A small quadcopter is switched on by a side switch inside its tail, whose plunger needs 1.6 N over 0.3 mm, and this part brings the finger's push to it through a 5.0 mm round hole in line with the plunger. Taking the plunger's end as zero, the wall with the hole runs from 1.3 to 2.35 mm outward, and a red lamp 1.9 mm inward must show through the part as the tail light. Inside the wall there is room for 3.6 mm below the axis and 3.7 mm above it; the part must never fall out, and 60,000 a year are needed.

Because the lamp has to shine through it, the button is moulded in clear polycarbonate. It then serves as the lamp's lens as well, and no separate window is needed.

A flange 6.4 mm across and 1.0 mm thick sits inside the wall. It can't pass the 5.0 mm hole, so the button is captive without any fastener. It has about 0.3 mm of play to the wall, so the switch is never held down by the fit.

The stem is 4.6 mm across, 0.2 mm clear all round. The whole button is 3.0 mm long and stands about 0.65 mm proud. Pressed by 0.3 mm it is still 0.35 mm proud, so the finger meets the button and not the wall. The outer edge is rounded by 0.4 mm.

The part in CadQuery (millimetres):

```python
"""Power button. Clear, so that it is the tail lamp's lens too."""

import cadquery as cq

WALL = 1.0
BUTTON_D = 4.6
BUTTON_L = 3

r = BUTTON_D / 2
button = (
    cq.Workplane("XZ")
    .polyline([(0, 0), (r + 0.9, 0), (r + 0.9, WALL), (r, WALL), (r - 0.03, BUTTON_L), (0, BUTTON_L)])
    .close()
    .revolve(360, (0, 0, 0), (0, 1, 0))
    .faces(">Z")
    .edges()
    .fillet(0.4)
)

result = button
```
